A servo motor's stator has twelve teeth, and this sheet forms all of them at one level of a 55 mm stack. All sizes are from the motor's axis.

Inside turns an eight-pole rotor, 66 mm across, up to 3,000 rpm; leave 0.6 mm of air at least. Outside, each tooth ends in a yoke pocket 8.54 mm wide on a 109.58 mm circle, every 30°, with a light press fit.

Wound bobbins slide onto the teeth from outside before the yoke goes on. Their windows are 8.6 mm wide, and they come to rest with their inner faces at radius 35.3. The teeth must stay in place while this happens. Peak torque is 20 N m over the whole stack, which gets warm and is varnished. We need about 648,000 sheets a year.

Eight poles at 3,000 rpm reverse the flux at 4 × 50 = 200 Hz, so the teeth need thin, insulated sheets. I take coated M400-50A, 0.5 mm thick, punched in a progressive die.

The teeth have parallel sides 8.5 mm apart, which lets a bobbin slide the whole way. The slots are open outward for the same reason. The outer circle is 109.6 mm, 0.02 mm more than the yoke's pockets.

At the bore, 67.4 mm, the air gap is 0.7 mm. There a bridge 0.5 mm thick and 4.5 mm long ties each tooth to the next, so the star stays one piece without a yoke. The bridges let some flux leak, but they are thin enough to saturate. Each tooth widens into a foot, about 1.5 mm thick at its tips and 1.8 mm beside the tooth, that ends just inside the bobbin. Slot corners have a 0.3 mm radius.

CAD program (FreeCAD, mm):

```python
"""Stator lamination. A sheet of the star."""

import FreeCAD as App
import Part
from FreeCAD import Vector
from math import cos, radians, tan

STATOR_BORE = 67.4
SHEET_T = 0.5
SLOTS, TOOTH_W, SLOT_FROM, SLOT_R, BRIDGE_L, BRIDGE_T = 12, 8.5, 35.1, 0.3, 4.5, 0.5
STAR_D = 109.6
SLOT_PITCH = 360 / SLOTS


def slope(length, angle):
    return length * tan(radians(angle))


def slot_punch():
    """A slot on the x axis, between two parallel-sided teeth: open outward, and shut at the bore by its bridge."""
    flank = [(x, slope(x, SLOT_PITCH / 2) - TOOTH_W / 2 / cos(radians(SLOT_PITCH / 2))) for x in (SLOT_FROM, STAR_D / 2 + 1)]
    half = [(STATOR_BORE / 2 + BRIDGE_T, BRIDGE_L / 2), (SLOT_FROM, BRIDGE_L / 2), *flank]
    return [(x, -y) for x, y in half] + half[::-1]


points = [Vector(x, y, -1) for x, y in slot_punch()]
slot = Part.Face(Part.makePolygon(points + points[:1])).extrude(Vector(0, 0, SHEET_T + 2))
slot = slot.makeFillet(SLOT_R, [e for e in slot.Edges if e.BoundBox.ZLength > 1])

lamination = Part.makeCylinder(STAR_D / 2, SHEET_T)
lamination = lamination.cut(Part.makeCylinder(STATOR_BORE / 2, SHEET_T + 2, Vector(0, 0, -1)))
lamination = lamination.cut([slot.rotated(Vector(0, 0, 0), Vector(0, 0, 1), i * SLOT_PITCH) for i in range(SLOTS)])

result = lamination
Part.show(result)
```
